A camera gimbal of 0.15 kg hangs on the nose of our foam model aircraft, and foam won't hold screws. Design the plate between them.

All positions are from the plate's centre, on its front face, which is flush with the nose.

- Gimbal: four 2.9 × 6.5 mm tapping screws on a 16 mm square, through a 1.5 mm flange. Its mass sits up to 40 mm ahead.
- Gimbal leads: a bundle up to 11 mm thick, straight through the centre.
- Nose cap, fitted instead of the gimbal: two pegs 6 mm across and 2.8 mm long, 18 mm above and below; two magnets 6 mm across and 3 mm thick, 15 mm to each side, which need partners.
- Room: up to 47 mm wide and 54 mm high in the nose's foam face, which is an oval of 57 × 64 mm. The recess follows the plate's outline, with 0.1 mm all round for glue. A bulkhead stands 6 mm behind the front face.

Design for 5 g, outdoors. Yearly need: 5,000.

At 5 g the gimbal pulls with 7.4 N, 40 mm ahead: 0.3 N m. Across the 16 mm square that is about 9 N on each of two screws. Plywood holds tapping screws at that load, glues well to foam and is cut by laser without a tool.

The plate is 3 mm thick. That takes the 3 mm magnets flush on both faces and the 2.8 mm pegs in full. The screws enter 5 mm, so their tips stand 2 mm behind it, clear of the bulkhead.

The outline is 44 × 50 mm with full round ends, which leaves foam all round for the glue. The four pilots are 2.2 mm. A 12 mm bore passes the leads and still leaves 4 mm of wood to each pilot. The peg and magnet holes are 6.1 mm, with about 4 mm of wood outside them.

CAD program (FreeCAD, mm):

```python
"""Gimbal plate. Carries the camera gimbal when the nose cap is off: four pilots for 2.9 x 6.5 tapping screws and a bore for its leads."""

import FreeCAD as App
import Part
from FreeCAD import Vector

GLUE = 0.05  # bond line round the magnets, and play round the cap's pegs
PEG_D = 6
GIMBAL_W, GIMBAL_H, GIMBAL_T, GIMBAL_PITCH, GIMBAL_PILOT, GIMBAL_BORE = 44, 50, 3, 16, 2.2, 12
NOSE_PEG_Z, NOSE_MAGNET_Y = 18, 15
MAGNET_D = 6

r = GIMBAL_W / 2
c = (GIMBAL_H - GIMBAL_W) / 2
outline = Part.Wire([
    Part.LineSegment(Vector(r, -c, 0), Vector(r, c, 0)).toShape(),
    Part.Arc(Vector(r, c, 0), Vector(0, c + r, 0), Vector(-r, c, 0)).toShape(),
    Part.LineSegment(Vector(-r, c, 0), Vector(-r, -c, 0)).toShape(),
    Part.Arc(Vector(-r, -c, 0), Vector(0, -c - r, 0), Vector(r, -c, 0)).toShape(),
])
plate = Part.Face(outline).extrude(Vector(0, 0, GIMBAL_T))

holes = [Part.makeCylinder(GIMBAL_BORE / 2, GIMBAL_T)]
for sx in (-1, 1):
    for sy in (-1, 1):
        pos = Vector(sx * GIMBAL_PITCH / 2, sy * GIMBAL_PITCH / 2, 0)
        holes.append(Part.makeCylinder(GIMBAL_PILOT / 2, GIMBAL_T, pos))
for s in (-1, 1):
    holes.append(Part.makeCylinder(MAGNET_D / 2 + GLUE, GIMBAL_T, Vector(s * NOSE_MAGNET_Y, 0, 0)))
for s in (-1, 1):
    holes.append(Part.makeCylinder(PEG_D / 2 + GLUE, GIMBAL_T, Vector(0, s * NOSE_PEG_Z, 0)))

result = plate.cut(holes)
Part.show(result)
```
